Fourteen cables and tubes of up to 9 mm run from the rear to the front of a laser cutter's bed, above carts that catch hot slag. This part keeps them together and shields them over that stretch. Take the middle of the bed's front edge, on the floor, as datum. Three cross members, 200 mm wide, have their undersides at a height of 270 mm and their centre lines at 1430, 2430 and 3430 mm. The carts reach up to 140 mm and stand between 700 and 3160 mm. Sideways there is room between a hopper and the side beam, from 600 to 860 mm right of the middle. The lines enter from above, behind 3530 mm, and leave in front of the first cart. A fitter may lean on the free front end with 300 N. One per machine, 300 a year.

A closed tube gives shield and support in one piece, so I take 100 x 60 x 2 mm steel tube and saw it to length. A folded tray with a lid would need screws over the carts, where slag dust gets in.

Inside it measures 96 x 56 mm. That takes the fourteen lines in two layers of seven at 9 mm pitch, with room for a rubber sleeve at each mouth. It lies flat against the undersides of the three cross members and is welded there. Its own underside is at 210 mm, 70 above the carts.

It runs from 580 to 3540 mm, so it covers all the carts. The front end stands out 750 mm past the first member. With 300 N at the tip, 225 N m on a section modulus of 12,700 mm³ gives 18 MPa, so a fourth support isn't needed. The ends stay square and open, and the sleeves keep the lines off their edges.

The part in OpenSCAD (millimetres):

```openscad
// Cable trunk. Takes the lines from the rear of the bed to the front, over the scrap carts.
//
// Drawn in its place: x to the right from the bed's middle, y to the rear from its front edge, z up from the floor.

$fn = 96;

SKIN = 2;
DUCT_Z = [240, 420];
CROSS_H = 150;
TRUNK_X = 805;
TRUNK_Y = [580, 3540];
TRUNK_W = 100;
TRUNK_H = 60;
TRUNK_R = 6;
TRUNK_Z = DUCT_Z[1] - CROSS_H - TRUNK_H / 2;

module rect(w, h, r) {
    offset(r = r) square([w - 2 * r, h - 2 * r], center = true);
}

module tube(w, h, wall, r, length) {
    linear_extrude(height = length)
        difference() {
            rect(w, h, r);
            rect(w - 2 * wall, h - 2 * wall, r - wall);
        }
}

translate([TRUNK_X, TRUNK_Y[1], TRUNK_Z])
    rotate([90, 0, 0])
        tube(TRUNK_W, TRUNK_H, SKIN, TRUNK_R, TRUNK_Y[1] - TRUNK_Y[0]);
```
